Needed: a side panel, 2,000 a year, that closes the left flank of an indoor cleaning robot between its front and rear covers. With z from the floor, x from the centre line and y rearwards, the body's skin passes (295, −18) and (285, 190) at z 178, and (232, 0) and (236, 201) at z 900; the covers, 3.5 mm thick with their outer face on that skin, overlap the panel's front and rear edges, a door ends at z 184 below it, and a band begins above at z = 835 + 0.1y. Below z 252 the front cover ends, and the panel's front edge stands uncovered at y −138, beside the lidar's slot. Above z 750 the rear cover leaves the body's rear corner open as far in as x 162, and the panel closes that too; the skin there passes (251, 266) and (186, 317) at z 178, and (222, 272) and (175, 311) at z 900. Frame posts offer M4 threads in faces at x 218, at (y, z) = (−20, 600), (−20, 790), (215, 400) and (215, 835). An ultrasonic sensor needs a 20 mm hole square to the surface at (41, 357), and a camera pod is held by two 4.2 mm tapping screws at (147, 835) and (164, 811), with its lead passing at (125, 825).

The panel is large, curved and lightly loaded, so it is moulded in ABS with a 3 mm wall. Its surface lies 4.5 mm under the skin: 3.5 mm for the overlapping covers and 1 mm of air.

The frame's posts stand well inside the leaning skin. Four drafted wells therefore run in to x 218, each 15 mm across, with a 3 mm floor and a 5.5 mm hole. The screws clamp plastic directly on the post, and the skin isn't pulled inwards.

The holes are that wide because the screws stand up to 455 mm apart. Over that length an ABS moulding may stray by 0.15%, or 0.68 mm, and 15 °C of warmth adds 455 × 0.000078 × 15 = 0.53 mm against the steel posts, 1.2 mm in all. Two M4 screws in 4.5 mm holes would take up only 0.5 mm between them; in 5.5 mm holes they take up 1.5 mm. Washers of 12 mm under the heads span the holes, and the wells leave them room to shift with the screws. The panel can shift by 0.75 mm each way too, so the fitter evens its gaps before tightening.

At (215, 400) a well of this width would press on the 6 mm charging lead that passes 12 mm below the screw. The lead's designer is asked to run it 3 mm lower, which leaves 2 mm between them.

Two bosses, just under 8 mm across, take the pod's tapping screws, and a 10 mm hole beside them passes the lead. All of these point along the pull.

The sensor's hole stands square to the leaning surface, at a slant to the pull, so it is drilled afterwards in a jig. The same jig drills out the sprue, which stands where the front cover hides the hole. Gaps to door and band are 0.8 mm.

The part in FreeCAD (millimetres):

```python
"""Left panel."""

import math

import FreeCAD as App
import Part
from FreeCAD import Vector

WAIST_Z = 178
SHOULDER_Z = 900
BODY = (((0, -306), (104, -298), (196, -270), (260, -217), (289, -130), (295, -18), (294, 88), (285, 190), (251, 266), (186, 317), (96, 335), (0, 338)),
        ((0, -257), (84, -250), (150, -220), (198, -163), (223, -90), (232, 0), (236, 104), (236, 201), (222, 272), (175, 311), (95, 324), (0, 326)))
THIN = 3
SEAM = 0.8
DARK_INSET = 4.5  # the dark panels and the upper band lie under the white covers
BAND_FOOT = (835, 0.1)
SLOT_CORNER_Y = -138
DOOR_TOP = 184
SONAR_D = 18
SIDE_SONAR = (41, 357)
POD_AT = (133, 835)
PANEL_SCREWS = ((-20, 600), (-20, 790), (215, 400), (215, 835))
POD_SCREWS = ((147, 835), (164, 811))
SPRUE_HOLES = {"panel": (-48, 560)}  # the sprues are drilled out here
WELL_FLOOR = 3
PANEL_WELL_D = 15  # for washers of 12 under the heads
PANEL_HOLE_D = 5.5  # the panel may stray by 0.75 each way on its screws
BOSS_D = 8
PILOT_D = 3.3
POST_X = 208
POST = (20, 40, 2)
X, Z = Vector(1, 0, 0), Vector(0, 0, 1)


def contour(x, corners):
    """A closed outline across X through corners (y, z) or (y, z, radius)."""
    spots, runs, edges = [Vector(x, c[0], c[1]) for c in corners], [], []
    for k, (here, corner) in enumerate(zip(spots, corners)):
        radius = corner[2] if len(corner) > 2 else 0
        back = (spots[k - 1] - here).normalize()
        on = (spots[(k + 1) % len(spots)] - here).normalize()
        half = back.getAngle(on) / 2
        reach = radius / math.tan(half)
        middle = here + (back + on).normalize() * (radius * (1 / math.sin(half) - 1)) if radius else None
        runs.append((here + back * reach, middle, here + on * reach))
    for k, (start, middle, end) in enumerate(runs):
        if middle is not None:
            edges.append(Part.Arc(start, middle, end).toShape())
        edges.append(Part.LineSegment(end, runs[(k + 1) % len(runs)][0]).toShape())
    return Part.Wire(edges)


def mirrored(half):
    """Corners for u > 0, completed by their mirror images."""
    return [*half, *((-c[0], c[1]) for c in reversed(half) if c[0])]


def rod(start, end, at, d, end_d=None):
    """A round or drafted boss along X."""
    base = Vector(start, *at)
    if end_d:
        return Part.makeCone(d / 2, end_d / 2, end - start, base, X)
    return Part.makeCylinder(d / 2, end - start, base, X)


def level(slope, y):
    return slope[0] + slope[1] * y


def plan_curve(half):
    """A closed cubic spline through a half plan and its mirror image: points and slopes."""
    spots = [complex(*p) for p in mirrored(half)]
    slopes, count = [0] * len(spots), len(spots)
    for _ in range(30):
        slopes = [(3 * (spots[(k + 1) % count] - spots[k - 1]) - slopes[k - 1] - slopes[(k + 1) % count]) / 4 for k in range(count)]
    return spots, slopes


PLAN_CURVES = [plan_curve(half) for half in BODY]


def skin_point(t, z, inset=0):
    """Point and outward direction at place t of the plan (0 the nose, 11 the tail) and height z."""
    share, k, s = (z - WAIST_Z) / (SHOULDER_Z - WAIST_Z), math.floor(t), t % 1
    spot = way = 0
    for (spots, slopes), weight in zip(PLAN_CURVES, (1 - share, share)):
        a, b, p, q = spots[k % 22], spots[(k + 1) % 22], slopes[k % 22], slopes[(k + 1) % 22]
        spot += weight * ((1 + 2 * s) * (1 - s) ** 2 * a + s * (1 - s) ** 2 * p + s * s * (3 - 2 * s) * b + s * s * (s - 1) * q)
        way += weight * (6 * s * (s - 1) * (a - b) + (1 - s) * (1 - 3 * s) * p + s * (3 * s - 2) * q)
    out = -1j * way / abs(way)
    spot -= out * inset
    return Vector(spot.real, spot.imag, z), Vector(out.real, out.imag, 0)


def on_skin(z, y, inset=0):
    """Point and normal of the skin on the left side at y."""
    low, high = 0, 11
    for _ in range(40):
        t = (low + high) / 2
        spot, out = skin_point(t, z, inset)
        low, high = (t, high) if spot.y < y else (low, t)
    return spot, Z.cross(out).cross(skin_point(t, z + 1, inset)[0] - spot).normalize()


def ring_poles(inset, z):
    """The skin's outline at a height: four poles for each stretch of the plan."""
    def spot(t):
        return skin_point(t, z, inset)[0]

    knots = [(spot(t), (spot(t + 0.01) - spot(t - 0.01)) * (1 / 0.06)) for t in range(-11, 12)]
    return [(a, a + p, b - q, b) for (a, p), (b, q) in zip(knots, knots[1:])]


def ring(inset, z):
    """That outline as a wire."""
    arcs = []
    for poles in ring_poles(inset, z):
        curve = Part.BezierCurve()
        curve.setPoles(list(poles))
        arcs.append(curve.toShape())
    return Part.Wire(arcs)


def skin(inset, low, high):
    return Part.makeLoft([ring(inset, low), ring(inset, high)], True, True)


def well_bore(at, foot, mouth, d, hole):
    """The inside of a screw well, with the hole in its floor; foot is where it lands on the frame."""
    return [rod(foot + WELL_FLOOR, mouth, at, d, d + (mouth - foot) * 0.03),
            rod(foot - 1, foot + WELL_FLOOR + 1, at, hole)]


def well_wall(at, foot, mouth, d):
    return rod(foot, mouth, at, d + 4.5, d + 4.5 + (mouth - foot) * 0.03)


def side_panel_form():
    post_face = POST_X + POST[0] / 2
    outline = contour(150, [(SLOT_CORNER_Y, DOOR_TOP + SEAM), (230, DOOR_TOP + SEAM), (230, 715, 10), (340, 725), (340, level(BAND_FOOT, 340) - SEAM),
                            (-66, level(BAND_FOOT, -66) - SEAM), (-66, 420), (-90, 275, 10), (SLOT_CORNER_Y, 262)])
    outside = skin(DARK_INSET, 180, 900).common(Part.Face(outline).extrude(X * 250))
    bores = []
    for spot in PANEL_SCREWS:
        bores += well_bore(spot, post_face, 280, PANEL_WELL_D, PANEL_HOLE_D)
    for spot in POD_SCREWS:
        bores.append(rod(220, 260, spot, PILOT_D - 0.2, PILOT_D + 0.5))
    bores.append(rod(220, 260, (POD_AT[0] - 8, POD_AT[1] - 10), 10, 11))  # camera lead
    for bore in bores:
        outside = outside.cut(bore)

    room = skin(DARK_INSET + THIN, WAIST_Z, 950)
    for spot in PANEL_SCREWS:
        room = room.cut(well_wall(spot, post_face, 279, PANEL_WELL_D))
    for spot in POD_SCREWS:
        room = room.cut(rod(224, 245, spot, BOSS_D - 0.4, BOSS_D))
    return outside, room


def make_left_panel():
    outside, room = side_panel_form()
    panel = outside.cut(room)
    spot, out = on_skin(SIDE_SONAR[1], SIDE_SONAR[0], DARK_INSET)
    panel = panel.cut(Part.makeCylinder((SONAR_D + 2) / 2, 9, spot + out * 2, out * -1))
    return panel.cut(Part.makeCylinder(5, 44, Vector(292, *SPRUE_HOLES["panel"]), X * -1))


result = make_left_panel()
Part.show(result)
```
